This part is the rear wall of a small robot's forearm, which has a front wall 23 mm away, face to face. Measure along the arm from the elbow axis and across from the arm's centreline.

- Two elbow cheeks stand at the sides, 54.9 mm apart inside. The servo drives one of them; the other turns freely on a pivot. Each has a slot of 16.3 x 3.3 mm centred 40 mm along, with a 4-40 screw through its middle.
- Two ribs join the walls at 78 mm along and 14.5 mm either side, turned 12° so that they converge toward the hand. Their tabs are 20 mm wide, up to 3.2 mm thick and 2.7 mm high, without screws.
- The hand's tenon, 19 mm wide, lies between the walls from 96 to 110 mm along and must be backed.
- The elbow housing turns inside the first 28 mm.
- The elbow servo stalls at 1.2 N m. With wall centres 26 mm apart that is 46 N along each wall.
- Indoor use, 10 a year.

The slots at the elbow call for 3 mm sheet, and everything else lies in one plane, so the wall is laser-cut acrylic.

It starts 30 mm from the axis, clear of the housing, at the full 54.9 mm between the cheeks. A 16 mm tab and a T-slot on each side take the cheek screws. From 49 mm on it tapers to 28 mm at the wrist, which backs the tenon with 4.5 mm to spare on each side. The taper runs at about 12°, so the rib slots lie parallel to the edges and keep an even margin of nearly 5 mm.

Four slots, 3 mm wide, cross the plate. The one at 43 mm just reaches the line of the screw channels and makes the narrowest section, with about 14 mm of width left. Only one cheek drives, so the full 46 N can enter 29 mm off the centreline. Of the two strips left, each 7 mm wide and 29 mm apart between centres, the nearer then carries 46 / 2 + 46 x 29 / 29 = 69 N, which gives 69 / (7 x 3) = 3.3 MPa. Acrylic breaks at about 70 MPa, so the openings cost no useful strength.

The model, in build123d:

```python
"""Forearm back."""

import math
from collections import namedtuple
from build123d import *

T, T_TOL = 3.0, 0.2  # acrylic sheet; each sheet is gauged, and only 2.8 to 3.2 is cut
SLOT_PLAY = T_TOL + 0.1
SLOT = T + SLOT_PLAY
TAB, TAB_OUT = 20, T - T_TOL - 0.1  # a tab ends under the face of the thinnest sheet, so that the washer bears on the plate
LEAD_IN = 0.5
POCKET_W, POCKET_L, RELIEF_R = 6.6, 2.8, 0.6  # holds the nut's flats; the face that the nut bears on ends in round reliefs
NUT_IN, LUG_NUT_IN, DEEP_NUT_IN = 4, 6, 10.5  # from a tab's root to its nut; this plate uses NUT_IN
CHANNEL_W, CHANNEL_L = 3.2, {NUT_IN: 9.7, LUG_NUT_IN: 10.5, DEEP_NUT_IN: 16.1}  # each ends 0.6 or more past its screw's tip
HOLE_4 = 3.2
PIVOT_NUT_T = 2.8
SLEEVE_L = 4
PIVOT_GAP = PIVOT_NUT_T + (SLEEVE_L - T) / 2  # the cheek floats 0.5 each way, more than two box plates vary
DISC_TOP = 17.6
GAP = 28
BOX = GAP + 2 * T
FORK = DISC_TOP + BOX + PIVOT_GAP  # between the cheeks
LIMB_START = 30
CHEEK_SCREW = 40
LIMB_TAB = 16
LIMB_NECK = CHEEK_SCREW + LIMB_TAB / 2 + 1  # where a plate leaves its cheeks
WRIST, WRIST_W = 110, 28
FOREARM_RIB_AT = (78, 14.5)
FOREARM_RIB_ANGLE = 12
FOREARM_VENTS = ((43, 24), (52, 22), (96, 13), (103, 13))  # along the arm, length
ELBOW_NOTCH = (16, 12)  # in the front plate's end: clears the twist servo's lead with the elbow bent
HAND_SCREW_IN = 7
HAND_SCREW_X = 4.3
Tab = namedtuple("Tab", "x y angle width off nut", defaults=(TAB, 0, NUT_IN))


def both_ends(half, x=0, **how):
    return [Tab(x, half, 90, **how), Tab(x, -half, -90, **how)]


LIMB_TABS = both_ends(FORK / 2, CHEEK_SCREW, width=LIMB_TAB)


def belt(*circles):
    """The face inside a belt laid anticlockwise round circles (x, y, r); r = 0 is a sharp corner, r < 0 a hollow."""
    runs = []
    for (x0, y0, r0), (x1, y1, r1) in zip(circles, circles[1:] + circles[:1]):
        step = Vector(x1 - x0, y1 - y0)
        out = step.normalized().rotate(Axis.Z, -math.degrees(math.acos((r0 - r1) / step.length)))
        runs.append(Edge.make_line(Vector(x0, y0) + out * r0, Vector(x1, y1) + out * r1))
    arcs = [Edge.make_tangent_arc(a @ 1, a % 1, b @ 0) for a, b in zip(runs, runs[1:] + runs[:1]) if (a @ 1 - b @ 0).length > 1e-6]
    return Face(Wire(runs + arcs))


def about_x(*upper):
    """The circles of an outline's upper half, from right to left, and their mirror images."""
    return (*upper, *((x, -y, r) for x, y, r in upper[::-1] if y))


def tabs(sites):
    """Tabs, each with the channel for its screw and the pocket for its nut."""
    for t in sites:
        with Locations(Location((t.x, t.y), t.angle)):
            if t.width:
                Polygon(*[c[:2] for c in about_x((TAB_OUT, t.width / 2 - LEAD_IN, 0), (TAB_OUT - LEAD_IN, t.width / 2, 0),
                                                 (-TAB_OUT, t.width / 2, 0))], align=None)
            if t.nut:
                with Locations((2 * T, t.off)):  # its round corners start no crack
                    RectangleRounded(2 * T + CHANNEL_L[t.nut], CHANNEL_W, 0.5, align=(Align.MAX, Align.CENTER), mode=Mode.SUBTRACT)
                with Locations((-t.nut, t.off)):
                    Rectangle(POCKET_L, POCKET_W, align=(Align.MAX, Align.CENTER), mode=Mode.SUBTRACT)
                with Locations((-t.nut - RELIEF_R, t.off)):
                    SlotCenterToCenter(POCKET_W, 2 * RELIEF_R, rotation=90, mode=Mode.SUBTRACT)


def slots(points, angle=0, tab=TAB):
    with Locations(*points):
        Rectangle(tab + SLOT_PLAY, SLOT, rotation=angle, mode=Mode.SUBTRACT)


def holes(points, d):
    with Locations(*points):
        Circle(d / 2, mode=Mode.SUBTRACT)


def windows(points, size, angle=0, r=0.5):
    with Locations(*points):
        RectangleRounded(*size, r, rotation=angle, mode=Mode.SUBTRACT)


front = False

with BuildPart() as plate:
    with BuildSketch():
        add(belt(*about_x((WRIST, WRIST_W / 2, 0), (LIMB_NECK, FORK / 2, 0), (LIMB_START, FORK / 2, 0))))
        tabs(LIMB_TABS)
        for s in (1, -1):
            slots([(FOREARM_RIB_AT[0], s * FOREARM_RIB_AT[1])], -s * FOREARM_RIB_ANGLE)
        for x, length in () if front else FOREARM_VENTS:
            with Locations((x, 0)):
                SlotOverall(length, T, rotation=90, mode=Mode.SUBTRACT)
        if front:
            holes([(WRIST - HAND_SCREW_IN, s * HAND_SCREW_X) for s in (1, -1)], HOLE_4)
            windows([(LIMB_START, 0)], ELBOW_NOTCH, r=4)
    extrude(amount=T)

result = plate.part
```
